We need 400,000 power terminals a year, two per thyristor module. Each brings up to 255 A RMS from a copper island inside to a busbar on top.

Datum: the terminal screw's axis, at the island's surface. The busbar's seat is 26.5 mm up. Free island copper spans x -6.8 to 1, where a chip begins, and y -2.3 to 4.8.

The way up is at y -7.2: a 10.5 x 1.5 mm slot in the case, 8.9 to 10.9 mm up, then an 11 x 1.6 mm slot in the cover, whose top is at 25 mm. Soft gel fills the case to 9.5 mm, and epoxy fills a cup from there to 14.9 mm.

The cover is lowered on from above. Then an M5 nut drops into its pocket on the axis, top at 25.2 mm, and must stay captive.

Fitters tighten the screw to 3.5 N m and may tug the terminal with 100 N. The joint on the island must survive daily heating and cooling.

The terminal is a strap, 10 x 1 mm, stamped from copper in a progressive die and nickel plated. It stands upright while the cover and nut go on, then folds over the nut and keeps it captive.

Two 2 mm holes set the fold line and weaken it there. They leave 6 mm², so the fold runs at 255/6 = 42.5 A/mm². The neck is short and the busbar cools it, but its temperature must be measured.

The eye is 5.6 x 6 mm, giving the M5 screw some play.

A third 2 mm hole lies 12.9 mm up, inside the cup. Epoxy runs through it and takes the tug off the solder. How well it holds a 100 N tug is to be tested.

Below the epoxy the strap doubles back in an S, which gives in the soft gel as the module warms. The foot is 7 mm wide with 4.2 mm of flat sole. It stands 3 mm aside and so clears the chip by 0.5 mm; a centred foot would overlap it.

CAD program (FreeCAD, mm):

```python
"""Outer terminal. z = 0 is the underside of the module's baseplate, 3.48 mm below the island's surface."""

import math
import FreeCAD as App
import Part
from FreeCAD import Vector

HEIGHT = 30
PLATE_T = 2.5
WIDTH = 21
CUP_Z = 14.4
CERAMIC_T = 0.38
FOIL_T = 0.3
CERAMIC_Z = PLATE_T + FOIL_T
FOIL_Z = CERAMIC_Z + CERAMIC_T
PAD_Z = FOIL_Z + FOIL_T
GEL_Z, POTTING_Z = 13, 18.4
ANCHOR_D, ANCHOR_Z = 2, (CUP_Z + POTTING_Z) / 2  # the epoxy runs through a hole in each blade
STRAP_W, STRAP_T, STRAP_Y, TIP_R = 10, 1, 7.2, 7
BEND_R, CUT_R = 0.8, 0.5
EYE_W, EYE_L, FOLD_HOLE_D, FOLD_HOLE_X = 5.6, 6, 2, 1.8
FOOT_W, FOOT_L, CRANK_Z = 7, 5.5, 8  # S-shaped foot
OUTER_HEEL = (-3, 3.5)
JOG = (5.9, 1.8)  # from the heel to where the strap narrows to its foot
FOLD_R = BEND_R + STRAP_T / 2


def bent_strap(heel):
    """A wide strip that is bent to the edge view of a power terminal."""
    sole, top = PAD_Z + STRAP_T / 2, HEIGHT - STRAP_T / 2
    toe, tip = heel - FOOT_L, TIP_R + 1  # the tip is cut round later
    t = STRAP_T / 2
    inside = [(heel - t, sole + t), (heel - t, CRANK_Z - t), (-STRAP_Y + t, CRANK_Z + t), (-STRAP_Y + t, top - t)]
    outside = [(heel + t, sole - t), (heel + t, CRANK_Z + t), (-STRAP_Y - t, CRANK_Z - t), (-STRAP_Y - t, top + t)]
    outline = [(toe, sole - t), *outside[:2], *inside[2:], (tip, top - t),
               (tip, top + t), *outside[:1:-1], *inside[1::-1], (toe, sole + t)]
    points = [Vector(-STRAP_W, y, z) for y, z in outline]
    strap = Part.Face(Part.makePolygon(points + points[:1])).extrude(Vector(2 * STRAP_W, 0, 0))
    for corners, radius in ((inside, BEND_R), (outside, BEND_R + STRAP_T)):
        edges = [e for e in strap.Edges
                 if any((e.CenterOfMass - Vector(0, y, z)).Length < 0.01 for y, z in corners)]
        strap = strap.makeFillet(radius, edges)
    return strap


def strap_outline(shift, heel):
    """The room that the cut strap takes up, seen from above: foot, crank and blade."""
    crank_z = CRANK_Z - 2 * STRAP_T
    foot = Part.makeBox(FOOT_W, WIDTH, crank_z, Vector(shift - FOOT_W / 2, -WIDTH / 2, 0))

    right, left = ([Vector(side * STRAP_W / 2, -WIDTH / 2, crank_z),
                    Vector(side * STRAP_W / 2, heel - JOG[0], crank_z),
                    Vector(shift + side * FOOT_W / 2, heel - JOG[1], crank_z),
                    Vector(shift + side * FOOT_W / 2, WIDTH / 2, crank_z)] for side in (1, -1))
    crank = Part.Face(Part.makePolygon(right + left[::-1] + right[:1])).extrude(Vector(0, 0, GEL_Z - crank_z))
    crank = crank.makeFillet(CUT_R, [e for e in crank.Edges if e.BoundBox.ZLength > 1])

    x, y = STRAP_W / 2, math.sqrt(TIP_R**2 - (STRAP_W / 2)**2)
    sides = Part.makePolygon([Vector(-x, y, GEL_Z), Vector(-x, -WIDTH / 2, GEL_Z),
                              Vector(x, -WIDTH / 2, GEL_Z), Vector(x, y, GEL_Z)])
    tip = Part.Arc(Vector(x, y, GEL_Z), Vector(0, TIP_R, GEL_Z), Vector(-x, y, GEL_Z)).toShape()
    blade = Part.Face(Part.Wire(sides.Edges + [tip])).extrude(Vector(0, 0, HEIGHT))
    return foot.multiFuse([crank, blade]).removeSplitter()


def eye_slot():
    """The slot for the screw."""
    r, y, z = EYE_W / 2, (EYE_L - EYE_W) / 2, HEIGHT - 2 * STRAP_T
    a, b, c, d = Vector(r, y, z), Vector(-r, y, z), Vector(-r, -y, z), Vector(r, -y, z)
    slot = Part.Wire([Part.Arc(a, Vector(0, y + r, z), b).toShape(),
                      Part.LineSegment(b, c).toShape(),
                      Part.Arc(c, Vector(0, -y - r, z), d).toShape(),
                      Part.LineSegment(d, a).toShape()])
    return Part.Face(slot).extrude(Vector(0, 0, 3 * STRAP_T))


def terminal(shift, heel):
    """A strap on an S-shaped foot, folded at its two small holes."""
    strap = bent_strap(heel).common(strap_outline(shift, heel))
    fold_y, fold_z = FOLD_R - STRAP_Y, HEIGHT - STRAP_T / 2 - FOLD_R
    holes = [Part.makeCylinder(FOLD_HOLE_D / 2, 2 * FOLD_R, Vector(x, fold_y, fold_z), Vector(0, -1, 1))
             for x in (-FOLD_HOLE_X, FOLD_HOLE_X)]
    anchor = Part.makeCylinder(ANCHOR_D / 2, 2 * STRAP_T, Vector(0, -STRAP_Y - STRAP_T, ANCHOR_Z), Vector(0, 1, 0))
    for tool in (eye_slot(), *holes, anchor):
        strap = strap.cut(tool)
    return strap.removeSplitter()


result = terminal(*OUTER_HEEL)
Part.show(result)
```
